- Four of these guide a sliding aluminium saddle on two hard chromed shafts of 19.05 mm. Yearly need: 2,400.
- Housing: an anodised bore of 31.755 to 31.79 mm. Datum: the floor of the 38.1 mm recess at its mouth.
- Room: 1.7 mm outward from the datum, to a sealing cap, whose face has a pocket 30 mm across and 1 mm deep round the shaft; 13.8 mm inward, where an air hole in the shaft begins at the end of travel, with the saddle's end pad squeezed by 0.7 mm.
- Load: 54 N steady, and about 410 N for an instant at the end of a stroke.
- Speed 200 mm/s, 20 double strokes a minute, no greasing in service.
- It sits inside the pressurised cylinder. Air must get past it to the shaft seal in the cap without blowing through the running gap.
- It must stay put without the cap's help; play on the shaft about 0.03 mm.

No greasing at a modest speed suits oil-filled sintered bronze. Over about 13 mm of running length, 410 N makes only 1.6 MPa. I turn it from oil-filled bar with keen tools, which leave the pores open, and soak it in warm oil afterwards.

The seat is held to 31.805 to 31.825 mm, so it is 0.015 to 0.07 mm tight in every finished housing. A flange, 37 mm across and 1.6 mm thick, stops on the recess floor and sets the depth. The inner end has a ramp to start the press fit.

Pressing closes the 19.1 mm bore to about 19.08 mm, which gives the 0.03 mm of play.

The total length is 14.3 mm, so the inner end stops 1.1 mm short of the shaft's air hole. A 3 mm vent, drilled lengthwise through the wall, takes air to the shaft seal and leaves the oil on the running face.

The model, in CadQuery:

```python
"""Bushing. z = 0 is the flange's face toward the cap."""

import math
import cadquery as cq

IN = 25.4
EDGE = 0.4  # edge break
LEAD_IN = 0.5  # 45 degree chamfer at bores and spigots
SEAL_RAMP = 30  # degrees; slope of the ramp that starts the press fit
BUSHING_D = 31.81  # press fit: at this size 0.02 to 0.055 tight in the anodised bore
BUSHING_BORE = 19.1  # closes to 19.08 as it is pressed in
BUSHING_L, BUSHING_RAMP_L = 9 / 16 * IN, 0.8
BUSHING_FLANGE_D, BUSHING_FLANGE_T = 37, 1.6  # stops on the floor of the cap seat
VENT_D, VENT_AT = 3, 0.5 * IN  # the air reaches the shaft seal by it, and doesn't blow the oil off the running face


def ramp(length):
    """Rise of a ramp of that length."""
    return length * math.tan(math.radians(SEAL_RAMP))


def turned(outline):
    """A body of revolution about z from (diameter, z) corners."""
    return (
        cq.Workplane("XZ")
        .polyline([(d / 2, z) for d, z in outline])
        .close()
        .revolve(360, (0, 0), (0, 1))
    )


sleeve = turned([
    (BUSHING_BORE + 2 * LEAD_IN, 0), (BUSHING_FLANGE_D - 2 * EDGE, 0), (BUSHING_FLANGE_D, EDGE),
    (BUSHING_FLANGE_D, BUSHING_FLANGE_T), (BUSHING_D, BUSHING_FLANGE_T),
    (BUSHING_D, BUSHING_L - BUSHING_RAMP_L), (BUSHING_D - 2 * ramp(BUSHING_RAMP_L), BUSHING_L),
    (BUSHING_BORE + 2 * LEAD_IN, BUSHING_L), (BUSHING_BORE, BUSHING_L - LEAD_IN), (BUSHING_BORE, LEAD_IN)])
bushing = sleeve.faces(">Z").workplane(origin=(VENT_AT, 0, BUSHING_L)).hole(VENT_D)

result = bushing
```
